- Carries one finger of a three-jaw gripper and slides 6 mm outward. Datum: x from the gripper's axis with the jaw closed, z from the slot floor.
- Slot: T-shaped, 18.2 wide and 9.05 high, neck 10.05, less a thin hard coat; it ends at the rim, x = 37.5.
- Two more jaws close against the same axis, at 120°.
- Drive: a hook 7.6 wide and 3 thick on a 3.8 web, with a 4 mm gap behind it. Its face slopes down and outward, 41° from the axis, through x = 11, z = 5.1. It enters from above with the jaw drawn 10.1 out.
- A lid covers the jaw up to x = 10.5, underside at z = 12.5.
- Finger: seat at z = 17.5, 10 mm groove, M5 screws at x = 16 and 30 (10 of thread), 4 mm cross key at x = 23.
- Load: 318 N at the seat, or 230 N at 60 above it.
- 4,500 a year, greased, 0 to 60 °C.

The jaw slides under load and takes finger screws again and again, so it is C45, milled from flat bar, hardened and nickel plated. Only the open guide faces are ground.

The foot is 17.8 × 8.98 mm and runs from x = 3.5 to 35, for the longest guide against finger tilt. Its toe is mitred at 120°, which leaves about 1.1 mm between closed jaws. The nose is 12.2 mm high and passes 0.3 mm under the lid. It stands 2.5 mm back from the toe, so the hook can drop into the groove from above.

The sloping T-groove is milled with 0.06 mm of play on each face and left as hardened. That gives 0.16 mm of backlash along the stroke but avoids grinding an undercut. The lips behind the hook are 3.54 mm thick and flare at their upper end to lead the web in.

The finger pad is 9.98 mm wide and 24 mm long. Its M5 holes are tapped 11.5 mm deep for 10 mm of full thread.

The part in build123d (millimetres):

```python
"""Jaw."""

import math
from build123d import *

RAMP_ANGLE = 41  # from the piston's axis
EDGE = 0.3  # broken edges and small lead-ins
LEAD = 0.5  # lead-in of bores, spigots and guides
DRILL_POINT = 140
M5 = (5, 0.8)
M5_RUN_OUT = 1.5  # a blind M5 is tapped so far past its full thread, for the tap's lead, and drilled as far again
SLOT_Z = 37.5
JAW_OUT, JAW_H = 35, 17.5
JAW_W = 9.98  # 10 h9, locates the finger
FOOT_W, FOOT_H = 17.8, 8.98
PAD_L, PAD_CORNER, PAD_EDGE = 24, 0.5, 0.2
PAD_MID = JAW_OUT - PAD_L / 2
KEY_W, KEY_DEPTH = 4, 2  # 4 H9, locates the finger along the stroke
FINGER_PITCH = 14  # two M5 finger screws
FINGER_FULL_THREAD = 10  # a finger screw may go in so far
FINGER_THREAD, FINGER_DRILL = FINGER_FULL_THREAD + M5_RUN_OUT, FINGER_FULL_THREAD + 2 * M5_RUN_OUT
FINGER_HOLES = (PAD_MID - FINGER_PITCH / 2, PAD_MID + FINGER_PITCH / 2)
JAW_IN = 3.5  # the toe of the foot
NOSE_IN, NOSE_H = 6, 12.2  # the nose passes under the top cover, and stands back so that the T-groove is open from above
MITRE_X = JAW_IN + (FOOT_W - JAW_W) / 2 * math.tan(math.radians(30))  # three feet meet at 120 degrees
RAMP_R, RAMP_Z = 11, 42.6  # the upper edge of the ramps
HOOK_W, HOOK_T, WEB_W = 7.6, 3, 3.8
HOOK_PLAY, HOOK_SIDE_PLAY = 0.06, 0.2  # on each face: the groove is milled to size and left as hardened
LIP_T = 3.6
HOOK_LEAD, HOOK_LEAD_SLOPE = 1, math.tan(math.radians(30))  # the hook's tip tapers and the slot between the lips flares over this length
DOWN = (Align.CENTER, Align.CENTER, Align.MAX)


def half_section(points):
    """The face that a turned piece is revolved from; points are (radius, z)."""
    with BuildSketch(Plane.XZ) as section:
        with BuildLine():
            Polyline(*points, close=True)
        make_face()
    return section.sketch


def point_length(d):
    return d / 2 / math.tan(math.radians(DRILL_POINT / 2))


def tapped_hole(thread, depth, drilled):
    """A countersunk blind thread, from z = 0 downward."""
    r, core = thread[0] / 2, (thread[0] - thread[1]) / 2
    with BuildPart() as hole:
        revolve(half_section([(0, 0), (r + EDGE, 0), (r, -EDGE), (r, -depth), (core, -depth), (core, -drilled), (0, -drilled - point_length(2 * core))]), Axis.Z)
    return hole.part


def ramp_plane(base_z):
    """The ramp in a piece whose origin lies at base_z: x runs down the slope, z points at the jaw."""
    s, c = math.sin(math.radians(RAMP_ANGLE)), math.cos(math.radians(RAMP_ANGLE))
    return Plane(origin=(RAMP_R, 0, RAMP_Z - base_z), x_dir=(s, 0, -c), z_dir=(c, 0, s))


def both_sides(points):
    """An outline from the half of it that lies on one side of the x axis."""
    return [*[(x, -y) for x, y in points], *points[::-1]]


FOOT_PLAN = both_sides([(JAW_IN, JAW_W / 2), (MITRE_X, FOOT_W / 2), (JAW_OUT, FOOT_W / 2)])
NOSE_PLAN = both_sides([(NOSE_IN, JAW_W / 2 - LEAD), (NOSE_IN + LEAD, JAW_W / 2), (PAD_MID, JAW_W / 2)])
LIP_END = ramp_plane(SLOT_Z).to_local_coords(Vector(JAW_IN, 0, FOOT_H - LEAD)).X
LIP_FLARE = [(LIP_END + HOOK_LEAD - run, WEB_W / 2 + HOOK_SIDE_PLAY + run * HOOK_LEAD_SLOPE) for run in (0, 2 * HOOK_LEAD)]

finger_thread = tapped_hole(M5, FINGER_THREAD, FINGER_DRILL)
ramp = ramp_plane(SLOT_Z)
with BuildPart() as jaw:
    # foot, with a lead-in on its toe and mitres
    with BuildSketch():
        Polygon(*FOOT_PLAN, align=None)
    extrude(amount=FOOT_H)
    chamfer(jaw.edges().group_by(Axis.Z)[-1].filter_by_position(Axis.X, 0, MITRE_X), LEAD)
    chamfer(jaw.edges().filter_by(Axis.X), EDGE)
    # nose and pad
    with BuildSketch():
        Polygon(*NOSE_PLAN, align=None)
    extrude(amount=NOSE_H)
    with BuildSketch():
        with Locations((PAD_MID, 0)):
            RectangleRounded(PAD_L, JAW_W, PAD_CORNER)
    extrude(amount=JAW_H)
    # finger face
    with Locations((PAD_MID, 0, JAW_H)):
        Box(KEY_W, FOOT_W, KEY_DEPTH, align=DOWN, mode=Mode.SUBTRACT)
    chamfer(jaw.edges().group_by(Axis.Z)[-1], PAD_EDGE)
    with Locations(*[(x, 0, JAW_H) for x in FINGER_HOLES]):
        add(finger_thread, mode=Mode.SUBTRACT)
    # sloping T-groove, flared where the web comes in
    with Locations(ramp.offset(HOOK_PLAY)):
        Box(2 * JAW_OUT, HOOK_W + 2 * HOOK_SIDE_PLAY, HOOK_T + 2 * HOOK_PLAY, align=DOWN, mode=Mode.SUBTRACT)
    with BuildSketch(ramp):
        Polygon(*both_sides([*LIP_FLARE[::-1], (JAW_OUT, WEB_W / 2 + HOOK_SIDE_PLAY)]), align=None)
    extrude(amount=-JAW_H, mode=Mode.SUBTRACT)
    # the back of the lips, which also leads the sole into its slot
    split(bisect_by=ramp.offset(-HOOK_T - LIP_T), keep=Keep.TOP)

result = jaw.part
```
